Behind a robot's spring balancer there is a flat steel plate with a 110 mm hole in its middle. Close that hole against wood dust and fingers.

Taking the plate's outer face as datum, a 36 mm threaded stud comes through on the centre line and reaches 14 mm out at worst. Its nut, 64 mm across the corners, reaches 11 mm. Neither may touch. The plate has four M6 threads on a 170 mm circle, the first at 45°.

There is no pressure and no load except knocks in handling, but the balancer rocks all day, so nothing may rattle. The cover comes off for inspection. Plan for 600 a year.

The stud needs a dish, and everything about it is round. Spinning a DC01 blank over a simple former suits 600 a year; a press tool would have to be paid back on a small part. The sheet is 1.5 mm, drilled after spinning, tumbled and painted.

The dish is 18 mm deep inside, which leaves 4 mm behind the stud at its worst. Its flat bottom is about 80 mm across, and a cone opens from there to 144 mm. At the nut's depth of 11 mm the cone is over 100 mm wide, well clear of the corners. The gentle slope and 6 mm bends let the sheet flow without thinning much.

The flat rim runs out to 190 mm. It seats the M6 heads on the 170 mm circle and overlaps the hole on all sides. Four screws hold it flat, so it can't rattle.

The model, in OpenSCAD:

```openscad
// End cover. z = 0 is the inside of the dish's bottom; the plate's outer face lies at z = 18, and outward is down.

$fn = 96;
eps = 0.01;

CLEARANCE_M6 = 6.6;
END_COVER_D = 190;
END_COVER_RING_D = 170;
END_COVER_SHEET = 1.5;
END_COVER_RISE = 18;

RIM_R = 72;     // where the flat rim meets the slope
BOTTOM_R = 40;  // where the slope meets the bottom
BEND = 6;       // inside radius of the bends

function polar(r, angle, x = 0, y = 0) = [x + r * cos(angle), y + r * sin(angle)];

function arc(c, r, from, to, steps = 16) =
    [for (k = [0:steps]) polar(r, from + (to - from) * k / steps, c[0], c[1])];

module ring(d, count, start = 0) {
    for (k = [0:count - 1])
        rotate(start + 360 * k / count) translate([d / 2, 0, 0]) children();
}

// The section of the bent sheet, from the axis to the rim.
module folded() {
    slope = atan2(END_COVER_RISE, RIM_R - BOTTOM_R);
    outer = BEND + END_COVER_SHEET;
    upper = [RIM_R + outer * tan(slope / 2), END_COVER_RISE - outer];
    lower = [BOTTOM_R - BEND * tan(slope / 2), BEND];

    polygon(concat(
        [[END_COVER_D / 2, END_COVER_RISE]],
        arc(upper, outer, 90, 90 + slope),
        arc(lower, BEND, slope - 90, -90),
        [[0, 0], [0, -END_COVER_SHEET]],
        arc(lower, outer, -90, slope - 90),
        arc(upper, BEND, 90 + slope, 90),
        [[END_COVER_D / 2, END_COVER_RISE - END_COVER_SHEET]]
    ));
}

module cover() {
    difference() {
        rotate_extrude($fn = 360) folded();
        ring(END_COVER_RING_D, 4, 45)
            translate([0, 0, -END_COVER_SHEET - eps])
                cylinder(d = CLEARANCE_M6, h = END_COVER_RISE + END_COVER_SHEET + 2 * eps);
    }
}

cover();
```
